The right end of a cutting table's moving bridge carries a belt drive. This part is the lower half of its cover. Datum: x outward from the cover's open inner side, y rearward from the beam's front face, z up from the beam's underside.

- The upper cover, 1.5 mm steel sheet, ends at z = -160. Its outside is at y = -65 and y = 295.
- An outer face sheet, inner side at x = 117.5, will be cut to this part's profile and joined to both.
- The bridge's end plate has its front edge at y = -63.5, with an M4 thread at x = 13, z = -225.
- The belt drive fills y = -36 to 245, down to z = -280.
- An arm enters from the open side, y = -45 to 150. Its screw heads reach z = -294.
- It passes people's legs at up to 20 m/min.
- 40 a year.

The lower half has to wrap front, underside and rear, and leave the inner side open for the arm. One strip of 1.5 mm DC01 sheet, folded four times, does it without a seam in the part itself.

The strip is 117.5 mm wide, from the open side to the face sheet. Its upright ends stop at z = -160, edge to edge with the upper cover, where they are welded. Outside it measures 360 mm from front to rear, the same as that cover.

The floor lies at z = -308. Inside, that leaves over 12 mm under the arm's screw heads.

Since the cover travels past people's legs, both lower corners are bevelled instead of square. The front bevel takes off 20 x 28 mm and still clears the arm.

A single 4.5 mm hole in the front wall meets the end plate's thread. The cover is powder-coated after welding.

The part in build123d (millimetres):

```python
"""Housing trough right."""

import math
from collections import defaultdict
from build123d import *

UP = (0, 0, 1)
RIGHT = (1, 0, 0)
FRONT = (0, -1, 0)
BACK = (0, 1, 0)
CUT = Mode.SUBTRACT
CLEAR = {3: 3.4, 4: 4.5, 5: 5.5, 6: 6.6, 8: 9}
SKIN = 1.5  # thickness of cladding, covers and cabinet
EDGE_BREAK = 0.3  # cut by hand on open edges of pieces that are too large to tumble


def polar(radius, angle):
    return radius * math.cos(math.radians(angle)), radius * math.sin(math.radians(angle))


BASE_W = 1900
SIDE_X = BASE_W / 2
PAD_T = 8
GROUT_T = 2
RAIL_X = SIDE_X + GROUT_T + PAD_T
RACK = 20
CARRIER_ZS = (30, 42)  # the end plate or shelf that carries the reducer
PLATE_X = RAIL_X + CARRIER_ZS[0]
PLATE_T = CARRIER_ZS[1] - CARRIER_ZS[0]
RACK_GAP = 3  # a housing's open edge runs this far clear of the long rack
HOUSING_XS = (RAIL_X + RACK + RACK_GAP, 1068, 1102)
HOUSING_SEAM = -160
HOUSING = [(-65, -280), (-65, 100), (145, 100), (295, -125), (295, -275), (268, -308), (-45, -308)]
HOUSING_SCREWS = [((-65, 60), FRONT), ((-65, -225), FRONT), ((-30, 100), UP), ((120, 100), UP)]


def facing(point, way, x_dir=None):
    """The place whose z points along way."""
    return Location(Plane(origin=point, x_dir=x_dir, z_dir=way))


def outline(corners, plane=Plane.XY):
    """A sketch through corners (a, b), or (a, b, radius) where they are rounded."""
    with BuildSketch() as sketch:
        Polygon(*[c[:2] for c in corners], align=None)
        for a, b, radius in (c for c in corners if len(c) == 3):
            fillet(sketch.vertices().sort_by_distance((a, b, 0))[0], radius)
    return plane * sketch.sketch


def prism(corners, axis, start, end, mode=Mode.ADD):
    """Extrudes an outline along x (corners are y, z), y (x, z) or z (x, y)."""
    plane, way = {"x": (Plane.YZ.offset(start), RIGHT), "y": (Plane.XZ.offset(-start), BACK), "z": (Plane.XY.offset(start), UP)}[axis]
    extrude(outline(corners, plane), end - start, dir=way, mode=mode)


def pins(diameter, points, way, length, mode=Mode.ADD):
    with Locations(*[facing(p, way) for p in points]):
        Cylinder(diameter / 2, length, align=(Align.CENTER, Align.CENTER, Align.MIN), mode=mode)


def holes(diameter, points, way, depth):
    pins(diameter, points, way, depth, CUT)


def folded(line, thickness, radius=None):
    """The section of a sheet that lies to the left of a line; the inside radius is one thickness unless it is given."""
    radius = radius or thickness
    ways = [math.atan2(b[1] - a[1], b[0] - a[0]) for a, b in zip(line, line[1:])]
    near, far = [], []
    for (a, b), before, after in zip(line, ways[:1] + ways, ways + ways[-1:]):
        turn = math.remainder(after - before, math.tau)
        da, db = polar(thickness / math.cos(turn / 2), math.degrees(before + turn / 2) + 90)
        radii = [(), ()] if abs(turn) < 1e-9 else [(radius + thickness,), (radius,)][::1 if turn > 0 else -1]
        near.append((a, b, *radii[0]))
        far.append((a + da, b + db, *radii[1]))
    return near + far[::-1]


def break_edges(part, thickness, size):
    """Chamfers a sheet's cut edges on both faces, round holes apart; size 0 leaves the blank as it comes off the laser."""
    normals = defaultdict(list)
    for face in part.faces():
        for edge in face.edges():
            normals[edge].append(face.normal_at(edge @ 0.5))
    sharp = [edge for edge, pair in normals.items() if pair[0].get_angle(pair[-1]) > 45]
    if size:
        chamfer([edge for edge in sharp if not edge.is_closed and abs(edge.length - thickness) > 1e-6], size)


def housing_wall(line):
    prism(folded(line, SKIN), "x", 0, HOUSING_XS[2] - HOUSING_XS[0] - SKIN)
    for (y, z), way in HOUSING_SCREWS:
        holes(CLEAR[4], [(PLATE_X + PLATE_T / 2 - HOUSING_XS[0], y, z)], -Vector(way), SKIN)


edge_break = EDGE_BREAK

with BuildPart() as part:
    housing_wall([(HOUSING[0][0], HOUSING_SEAM), HOUSING[0], *HOUSING[:3:-1], (HOUSING[4][0], HOUSING_SEAM)])
    break_edges(part, SKIN, edge_break)

result = part.part
```
